A small vane pump on the nose of a vacuum pump's shaft feeds its bearings. The body is bolted to an end plate and closed in front by a flat cover. Positions, seen from the front, are (x, height) from the shaft line, in mm.

- Shaft: Ø20, 1,400 rpm, clockwise seen from the front, ending 9.85 ahead of the end plate. A blade 22.7 long, 4.92 thick and 6.9 wide slides across it.
- Delivery: at least 1.2 L/min swept.
- End plate: M5 at (±21, 19), (±21, −60); 6 mm dowels (0, 21), (0, −26).
- Two 6 mm balls press on the body's rear: at (−20, −30) with 4.0 N, to lift near 3.2 bar; at (−8, −61) with 2.3 N, near 1.8 bar.
- Suction through a strainer, Ø17.8 × 1, at (12, −47).
- It must prime with air in its passages.
- Nuts, Ø12, stand at (±40, −49).
- 3,000 a year.

The body is a 10 mm slab of grey iron, sand cast, milled and ground on both faces, since both faces seal.

The blade is 22.7 mm long, so the bore is 23 mm, set 1.4 mm below the shaft. That leaves 0.1 mm at the top, where suction and delivery part; the dowels hold it. At 7 mm deep the bore sweeps 76 × 7 × 2 mm³ a turn, or 1.5 L/min.

Channels 6 mm wide and 5 mm deep are milled in the front face, suction on the right and delivery on the left. Both ball seats are 4 mm holes: 4.0 N and 2.3 N over 12.6 mm² give 3.2 and 1.8 bar.

High on the delivery channel a 0.5 mm hole lets air out to the side. It is only about 2 mm long, behind a lead 2 mm in diameter, so that the fine drill has little to cut. A width of 58 mm stays clear of the nuts.

The model, in build123d:

```python
"""Oil pump body."""

from collections import namedtuple
from math import atan2, degrees, radians, tan
from build123d import *

SAND_DRAFT = 1
BACK = (0, 0, -1)
UP = (0, 1, 0)
RIGHT = (1, 0, 0)
ON = (Align.CENTER, Align.CENTER, Align.MIN)
CUT, SIDES = Mode.SUBTRACT, (-1, 1)
SEAL_D = 20
PUMP_T = 10
DOWEL_D = 6
DOWEL_EASE = 0.03
GALLERY = (-8, -61)
PUMP_W = 58
PUMP_TOP = 27
PUMP_LOW = -69
PUMP_BORE = 23
PUMP_DEPTH = 7
PUMP_ECC = 1.4
PUMP_SCREWS, PUMP_DOWELS = [(s * 21, v) for v in (19, -60) for s in SIDES], [(0, 21), (0, -26)]  # the dowels fix the oil pump's top gap of 0.1
PICKUP, RELIEF, CHANNEL_W, CHANNEL_H = (12, -47), (-20, -30), 6, 5
PUMP_PORT = [(6, 7), (11, 3.5), (19, 3.5), (19, -12)]  # a level vane parts suction from delivery
CHANNELS = [[*PUMP_PORT, PICKUP], [*[(-x, v) for x, v in PUMP_PORT], RELIEF, GALLERY]]
BLEED_D, BLEED_LEAD_D, BLEED_LEAD_L = 0.5, 2, 4.5  # lets the air out of the delivery channel, so that the oil pump primes
BLEED_MOUTH, BLEED_AT = [(depth - PUMP_W / 2, PUMP_PORT[2][1], PUMP_T - CHANNEL_H / 2) for depth in (0, BLEED_LEAD_L)]
BALL_SEAT = 4
Holes = namedtuple("Holes", "name places along d depth how pitch thread mouth", defaults=("drill", 0, 0, 0))


def level(points, w):
    return [(*p, w) for p in points]


PUMP_HOLES = [Holes("screws", level(PUMP_SCREWS, PUMP_T), BACK, 5.5, PUMP_T + 1), Holes("valve seats", level([RELIEF, GALLERY], PUMP_T), BACK, BALL_SEAT, PUMP_T + 1, "ream"),
              Holes("strainer seat", level([PICKUP], PUMP_T), BACK, 18, 1.1, "flat"), Holes("pick-up", level([PICKUP], PUMP_T), BACK, 14, CHANNEL_H, "flat"),
              Holes("dowels", level(PUMP_DOWELS, PUMP_T), BACK, DOWEL_D + DOWEL_EASE, PUMP_T + 1, "ream"), Holes("shaft hole", [(0, 0, PUMP_T)], BACK, SEAL_D + 0.1, PUMP_T + 1, "bore"),
              Holes("pump bore", [(0, -PUMP_ECC, PUMP_T)], BACK, PUMP_BORE, PUMP_DEPTH, "bore"),
              Holes("air bleed lead", [BLEED_MOUTH], RIGHT, BLEED_LEAD_D, BLEED_LEAD_L), Holes("air bleed", [BLEED_AT], RIGHT, BLEED_D, 3)]


def core_size(holes):
    """The tap drill, to a tenth."""
    return round(holes.d - holes.pitch + 0.001, 1)


def drill(table):
    for holes in table:
        with Locations(*[Plane(p, z_dir=holes.along) for p in holes.places]):
            Cylinder((core_size(holes) if holes.pitch else holes.d) / 2, holes.depth, align=ON, mode=CUT)
            if holes.pitch:
                Cylinder(holes.d / 2, holes.thread, align=ON, mode=CUT)
            if holes.mouth:
                Cone(holes.d / 2 + holes.mouth, holes.d / 2, holes.mouth, align=ON, mode=CUT)


def drill_point(place, along, d, angle):
    with Locations(Plane(place, z_dir=along)):
        Cone(d / 2, 0, d / 2 / tan(radians(angle / 2)), align=ON, mode=CUT)


def slab(width, low, high, radius, mode=Mode.ADD):
    """A rounded rectangle on the centre line."""
    with Locations((0, (low + high) / 2)):
        RectangleRounded(width, high - low, radius, mode=mode)


def slot(a, b, width, mode=Mode.ADD):
    way = Vector(b) - a
    with Locations(way / 2 + a):
        SlotCenterToCenter(way.length, width, degrees(atan2(way.Y, way.X)), mode=mode)


def deck(v):
    """The level plane at height v, looking up; its y runs to the rear."""
    return Plane((0, v, 0), x_dir=RIGHT, z_dir=UP)


def pump_blank(stock=0):
    with BuildPart() as blank:
        with BuildSketch(Plane.XY.offset(PUMP_T / 2)):
            slab(PUMP_W, PUMP_LOW, PUMP_TOP + 2, 8)
        extrude(amount=PUMP_T / 2 + stock, both=True, taper=2 * SAND_DRAFT)
        if not stock:
            split(bisect_by=deck(PUMP_TOP), keep=Keep.BOTTOM)
    return blank.part


with BuildPart() as body:
    add(pump_blank())
    with BuildSketch(Plane.XY.offset(PUMP_T)):
        for path in CHANNELS:
            for a, b in zip(path, path[1:]):
                slot(a, b, CHANNEL_W)
    extrude(amount=-CHANNEL_H, mode=CUT)
    drill(PUMP_HOLES)
    drill_point(BLEED_AT, RIGHT, BLEED_LEAD_D, 118)

result = body.part
```
